- Lets a robot's chest shell be fixed to the frame from inside, on its right flank.
- Datum: body axis at the floor; x to the robot's left, y to its back, z up. This part lies at negative x.
- Shell: 3 mm ABS, doubly curved, given as a surface. The part stays in it for good.
- Shell's holes: 3.4 mm along x at y -48, z 722; and one for an M4 x 10 button-head screw at z 540, where a line from the axis, 1.5 to the right and 1 forward, leaves the skin.
- Behind: a 5 mm rib with its front face at y -29, and 4.5 mm holes at x -101, z 562 and x -122, z 750. M4 x 12 screws come through it from behind.
- Load: half of a 100 N pull on the shell.
- The chest comes off for service. 40 a year.

Formed ABS can't hold a thread, and a bare glued block could peel off. So two screw blocks share one long strip that's bonded to the flank.

The strip is 2.5 mm thick, follows the skin with a 0.2 mm glue line, and runs about 230 mm up the flank. A 3 mm peg near its top and the M4 screw near its foot place it while the glue sets. The screw then also guards the bond against peeling.

The two blocks are 14 mm high and deep, with flat rear faces at y -29 that land on the rib. The screws reach 7 mm past the rib. Blocks and foot boss have 5 mm holes for M4 heat-set inserts, which stand repeated removal.

Curved on one side and square on the other, the piece is printed in PA12. It's hidden, so it stays as blasted.

The model, in FreeCAD:

```python
"""Chest lug B."""

import math
import FreeCAD as App
import Part
from FreeCAD import Vector

WALL = 3
DRAFT = math.tan(math.radians(3))  # of the vacuum-formed shells
BOND = 0.2  # glue line
SMALL_PEG_D = 3
LAP, LAP_T = 8, 2.5  # how far the strip runs in front of its peg's axis, and the strip's thickness
INSERT_D, INSERT_L = 5, 8  # M4 heat-set inserts
SPINE = 40
PANEL_T = 4
RIB_T = 5
RIB_PLAY = 0.1
FLANK_Z, FLANK_LEAN = 540, 1.5
LUG_SCREWS, LUG_SIDE, LUG_PEG = [(101, 562), (122, 750)], 14, (-48, 722)  # the chest is screwed to the ribs from inside, once the back is off
TORSO_ROWS = [(432, 141, -312, 163, 2.2, 2.75), (467, 135, -292, 150, 2.2, 2.75), (495, 129, -264, 138, 2.2, 2.75), (525, 123, -210, 126, 2.3, 2.85), (565, 119, -170, 118, 2.4, 2.95), (620, 122, -156, 116, 2.55, 3.05),
              (680, 131, -150, 120, 2.65, 3.15), (718, 139, -162, 126, 2.9, 3.15), (748, 143, -196, 126, 3.4, 3.15), (785, 144, -210, 126, 3.8, 3.15), (868, 143, -204, 125, 3.8, 3.15)]
TORSO_END = 34


def rod(start, way, d, length):
    return Part.makeCylinder(d / 2, length, start, way)


def block(x0, x1, y0, y1, z0, z1):
    return Part.makeBox(x1 - x0, y1 - y0, z1 - z0, Vector(x0, y0, z0))


def rounded_outline(corners, x):
    """A closed outline through corners (y, z, radius)."""
    spots = [Vector(x, y, z) for y, z, _ in corners]
    turns = []
    for k, (_, _, r) in enumerate(corners):
        p = spots[k]
        a = (spots[k - 1] - p).normalize()
        b = (spots[(k + 1) % len(spots)] - p).normalize()
        half = a.getAngle(b) / 2
        turns.append((p + a * (r / math.tan(half)), p + (a + b).normalize() * (r / math.sin(half) - r), p + b * (r / math.tan(half))))
    edges = []
    for (_, _, r), turn, after in zip(corners, turns, turns[1:] + turns[:1]):
        if r:
            edges.append(Part.Arc(*turn).toShape())
        edges.append(Part.LineSegment(turn[2], after[0]).toShape())
    return Part.Wire(edges)


def half_outline(row):
    """Points at even steps round the front half of a row. For the draft its flanks draw in from the seam, and the rows of an end tip."""
    z, half, reach, _, power, _, tip = row
    fine = []
    for k in range(401):
        t = k * math.pi / 400
        x = half * math.copysign(abs(math.cos(t)) ** (2 / power), math.cos(t))
        y = reach * abs(math.sin(t)) ** (2 / power) if 0 < k < 400 else 0
        fine.append(Vector(x, y, 0))
    run = [0]
    for a, b in zip(fine, fine[1:]):
        run.append(run[-1] + (b - a).Length)
    points = [fine[0]]
    for k in range(1, 14):
        s = run[-1] * k / 14
        i = sum(r <= s for r in run) - 1
        points.append(fine[i] + (fine[i + 1] - fine[i]) * ((s - run[i]) / (run[i + 1] - run[i])))
    points.append(fine[-1])
    return [Vector(p.x * (1 - DRAFT * abs(p.y) / half), p.y, z - tip * DRAFT * abs(p.y)) for p in points]


def closing_rows(row, depth):
    """Rows that close an end over depth, flat with a round edge."""
    z, half, front, back, *fullness = row
    out = []
    for f in (0.12, 0.2, 0.3, 0.4, 0.5, 0.6, 0.7, 0.8, 0.87, 0.93, 0.97, 0.99, 1):
        edge = abs(depth) * (1 - f)
        out.append((z + depth * (1 - math.sqrt(1 - f * f)), half - edge, front + edge, back - edge, *fullness))
    return out


def even(rows, count=36):
    """Rows at even steps, on curves that pass through the given ones and never overshoot them."""
    steps = [math.hypot(b[0] - a[0], max(abs(v - u) for u, v in zip(a[1:4], b[1:4]))) for a, b in zip(rows, rows[1:])]
    rates = [[(v - u) / h for u, v in zip(a, b)] for a, b, h in zip(rows, rows[1:], steps)]
    slopes = [rates[0], *([2 * p * q / (p + q) if p * q > 0 else 0 for p, q in zip(a, b)] for a, b in zip(rates, rates[1:])), rates[-1]]
    out = []
    for i in range(count):
        s, k = i * sum(steps) / (count - 1), 0
        while k < len(steps) - 1 and s > steps[k]:
            s, k = s - steps[k], k + 1
        t, h = s / steps[k], steps[k]
        out.append([(1 + 2 * t) * (1 - t) ** 2 * a + t * (1 - t) ** 2 * h * p + t * t * (3 - 2 * t) * b + t * t * (t - 1) * h * q for a, b, p, q in zip(rows[k], rows[k + 1], slopes[k], slopes[k + 1])])
    return out


def spline(points, start, end):
    """A cubic spline through points at whole parameters, with the given derivatives at its ends."""
    last = len(points) - 1
    poles = [points[0], points[0] + start * (1 / 3), *points[1:-1], points[-1] - end * (1 / 3), points[-1]]
    for _ in range(60):  # the poles settle until the curve meets every point
        for i in range(1, last):
            a = 1 / 4 if i == 1 else 1 / 6
            c = 1 / 4 if i == last - 1 else 1 / 6
            poles[i + 1] = (points[i] - poles[i] * a - poles[i + 2] * c) * (1 / (1 - a - c))
    curve = Part.BSplineCurve()
    curve.buildFromPolesMultsKnots(poles, [4] + [1] * (last - 1) + [4], [float(k) for k in range(last + 1)], False, 3)
    return curve.toShape()


def sculpted(wall=0):
    """The front half of the torso; with wall, the body so far inside it, which runs 1 past the seam."""
    rows = [(*row, (k == len(TORSO_ROWS) - 1) - (k == 0)) for k, row in enumerate(TORSO_ROWS)]
    rows = even(rows[:-1] + closing_rows(rows[-1], -TORSO_END)[::-1])
    net, wires = [half_outline(row) for row in rows], []
    for i, (row, points) in enumerate(zip(rows, net)):
        z, tip = row[0], row[-1]
        ways = [Vector(-DRAFT, -s, -s * tip * DRAFT) for s in (1, -1)]
        along = [ways[0], *(b - a for a, b in zip(points, points[2:])), ways[1]]
        upward = [b - a for a, b in zip(net[max(i - 1, 0)], net[min(i + 1, len(net) - 1)])]
        points = [p + u.cross(v).normalize() * wall for p, u, v in zip(points, along, upward)]
        for k in (0, -1):
            seam = 1 if wall > 0 else 0
            points[k] = points[k] + ways[k] * ((seam - points[k].y) / ways[k].y)
        if i in (0, len(net) - 1):
            points = [Vector(p.x, p.y, z - tip * (wall - DRAFT * p.y)) for p in points]
        pull = (points[2] - points[1]).Length
        curve = spline(points, ways[0] * pull, ways[1] * pull)
        wires.append(Part.Wire([curve, Part.LineSegment(points[-1], points[0]).toShape()]))
    return Part.makeLoft(wires, True, False, False, 8)


def on_skin(skin, start, way):
    """The point where a line from inside leaves the skin, and the normal there, which points outward."""
    line = Part.makeLine(start, start + way * 400)
    at = max((v.Point for v in line.common(skin).Vertexes), key=lambda p: p.dot(way))
    face = min(skin.Faces, key=lambda f: f.distToShape(Part.Vertex(at))[0])
    normal = face.normalAt(*face.Surface.parameter(at))
    return at, normal if normal.dot(way) > 0 else normal * -1


RIB_FACE = -SPINE / 2 - PANEL_T
LUG_FACE = RIB_FACE - RIB_T


def make_chest_lug_a():  # glued and screwed into the chest's left flank; its two blocks lie on the rib
    skin = sculpted()
    screw, outward = on_skin(skin, Vector(0, 0, FLANK_Z), Vector(FLANK_LEAN, -1, 0))
    peg, _ = on_skin(skin, Vector(0, *LUG_PEG), Vector(1, 0, 0))
    peg_y, half, (low, high) = LUG_PEG[0], LUG_SIDE / 2, (z for _, z in LUG_SCREWS)
    front, foot = screw.y - 10, screw.z - 10
    outline = rounded_outline([(LUG_FACE - 1, foot, 0), (LUG_FACE - 1, high + LAP + 2, 0), (peg_y - LAP, high + LAP + 2, 4), (peg_y - LAP, low + 30, 20), (front, low, 10), (front, foot, 6)], 60)
    strip = Part.Face(outline).extrude(Vector(140, 0, 0))
    strip = sculpted(WALL + BOND).common(strip).cut(sculpted(WALL + BOND + LAP_T))

    room = sculpted(WALL + 1)
    parts = [block(x - half, 200, LUG_FACE - LUG_SIDE, LUG_FACE, z - half, z + half).common(room) for x, z in LUG_SCREWS]
    parts.append(rod(peg - Vector(WALL + 1.5, 0, 0), Vector(1, 0, 0), SMALL_PEG_D, WALL + 1.2))
    # a boss under the screw of the shell, shaped to the room in that shell
    parts.append(rod(screw - outward * (WALL + 11), outward, 11, WALL + 11).common(sculpted(WALL + RIB_PLAY)))
    lug = strip.fuse(parts).removeSplitter()

    depth = WALL + INSERT_L + 3
    holes = [rod(screw - outward * depth, outward, INSERT_D, depth)]
    holes += [rod(Vector(x, LUG_FACE, z), Vector(0, -1, 0), INSERT_D, INSERT_L + 2) for x, z in LUG_SCREWS]
    return lug.cut(holes).removeSplitter()


shape = make_chest_lug_a()

result = shape.mirror(Vector(0, 0, 0), Vector(1, 0, 0))
Part.show(result)
```
